- Output of a robot's joint drive: passes the gear's torque to the next link. 1500 a year.
- Datum: joint axis; z = 0 at the housing's mouth, positive inward; angles from one joining screw.
- Gear side: a hub with ten M5 screws on Ø30, the first at 0°, and two 4 mm dowels on Ø41, at 18° and 198°. Its face is at z = 9.15.
- Between them, a roller bearing's inner ring, bore 50, starts at z = 6 and must be clamped.
- A seal lip runs on Ø60 between z = 0 and 5. The parts round it stand still from z = 0.
- A Ø20 cable tube with a 17 mm bore ends at z = -2.
- Link side: a Ø97 bore with its shoulder at z = -10, 20 radial M4 screws at z = -4.7, and holes for two 5 mm dowels on Ø89, at 9° and 171°.
- Torque: 204 N m peak, 250 in a stop. Grease inside.

Short threads, pressed dowels and a running seal all meet here, so the flange is C45 steel, turned, drilled and blackened. Before blackening, the seal's Ø60 track is plunge-ground to Ra 0.2 to 0.8 µm, because the fine spiral that turning leaves could pump grease past the lip.

The gear-side face stands at z = 9, 0.15 mm short of the hub. The M5 screws therefore clamp the bearing ring and not the two faces. Their threads are 11 mm deep.

The rim is Ø96.95. Its 0.05 mm of play lets the link slide on while the dowels find their holes. The 20 M4 threads lie round it, and each link dowel sits midway between two of them.

If friction failed in a 250 N m stop, each link dowel would carry 250 / (2 × 0.0445) = 2.8 kN. On 5 x 5 mm that is 112 MPa, which the steel bears easily.

A Ø74 pocket, 4 mm deep, takes weight out of the link side. The 17 mm bore has a 2 mm chamfer there, where wires bend into it.

The model, in FreeCAD:

```python
"""Large output flange."""

import FreeCAD as App
import Part
from FreeCAD import Vector

BAND = 10
PLAY, RIM_PLAY = 0.03, 0.05  # at pilots and bonded seats; round an output flange, whose dowels must go in with it
LEAD_IN = 0.5
RADIAL_Z, FLANGE_BACK, POCKET_Z, TUBE_Z = -4.7, -1.5, -6, -2
ROLLER_Z = 6
HUB_Z = 9
DOWEL_L = 10
DOWEL_PRESS = 0.02
DOWEL_SLIP = 0.03
CUP_THREAD = 11
TUBE_WALL = 1.5

neck, flange, pocket = 105, 97, 74
radial_m, radial_l, radial_n = 4, 10, 20
link_dowel, link_pcd = 5, 89
tube = 20
roller_d, lip = 50, 60
cup_pcd, cup_m, cup_n = 30, 5, 10
dowel, dowel_pcd = 4, 41
tube_bore = tube - 2 * TUBE_WALL

PITCH = {4: 0.7, 5: 0.8}
X, Y, Z = Vector(1, 0, 0), Vector(0, 1, 0), Vector(0, 0, 1)


def circle_of(pcd, angles, z, facing=1):
    """Places on a bolt circle, on a face that looks along +z or -z."""
    seat = App.Placement(Vector(pcd / 2, 0, z), App.Rotation(X, 180 if facing < 0 else 0))
    return [App.Placement(Vector(), App.Rotation(Z, a)) * seat for a in angles]


def evenly(count, start=0):
    return [start + 360 * k / count for k in range(count)]


def round_about(d, angles, z):
    """Places that look outward from a cylinder."""
    seat = App.Placement(Vector(d / 2, 0, z), App.Rotation(Y, 90))
    return [App.Placement(Vector(), App.Rotation(Z, a)) * seat for a in angles]


def corners(profile):
    """Points along a turned profile of (diameter, z) or (diameter, z, chamfer)."""
    spots, out = [Vector(p[0] / 2, 0, p[1]) for p in profile], []
    for k, (p, spot) in enumerate(zip(profile, spots)):
        if len(p) > 2:
            for n in (k - 1, k + 1):
                along = spots[n % len(spots)].sub(spot)
                out.append(spot + along * (p[2] / along.Length))
        else:
            out.append(spot)
    return out


def turned(profile):
    """A revolved piece."""
    points = corners(profile)
    section = Part.Face(Part.makePolygon(points + [points[0]]))
    return section.revolve(Vector(0, 0, 0), Z, 360)


def drilled(places, d, depth, kind):
    """What the holes take away. Blind threads are drilled three pitches deeper, reamed holes one millimetre."""
    if kind == "tap":
        core, deep = d - PITCH[d], depth + 3 * PITCH[d]
    else:
        core, deep = round(d - 0.2, 1), depth + 1
    cut = turned([(0, 0), (d, 0), (d, -depth), (core, -depth), (core, -deep), (0, -deep - 0.18 * core)])
    return [cut.transformed(place.toMatrix()) for place in places]


def link_dowel_places(facing=1):
    """Two, unevenly spaced, so that a link goes on in one position only. Pressed into the flange and a slip fit in the link, they back up the countersunk screws under torque."""
    return circle_of(link_pcd, (180 / radial_n, 180 - 180 / radial_n), -BAND, facing)


rim, pilot = flange - RIM_PLAY, roller_d - PLAY
body = turned([
    (tube_bore, POCKET_Z, 2), (pocket, POCKET_Z), (pocket, -BAND, LEAD_IN), (rim, -BAND, LEAD_IN),
    (rim, FLANGE_BACK, 0.3), (lip, FLANGE_BACK), (lip, ROLLER_Z, 0.8), (pilot, ROLLER_Z),
    (pilot, HUB_Z, LEAD_IN), (tube, HUB_Z, LEAD_IN), (tube, TUBE_Z), (tube_bore, TUBE_Z)])

# cup threads
holes = drilled(circle_of(cup_pcd, evenly(cup_n), HUB_Z), cup_m, CUP_THREAD, "tap")
# dowel holes
holes += drilled(circle_of(dowel_pcd, evenly(2, 180 / cup_n), HUB_Z), dowel + DOWEL_SLIP, DOWEL_L / 2 + 0.5, "ream")
# link dowel holes
holes += drilled(link_dowel_places(-1), link_dowel - DOWEL_PRESS, DOWEL_L / 2, "ream")
# joining threads
holes += drilled(round_about(flange, evenly(radial_n), RADIAL_Z), radial_m, radial_l - (neck - flange) / 2 + 1.4, "tap")

result = body.cut(holes)
Part.show(result)
```
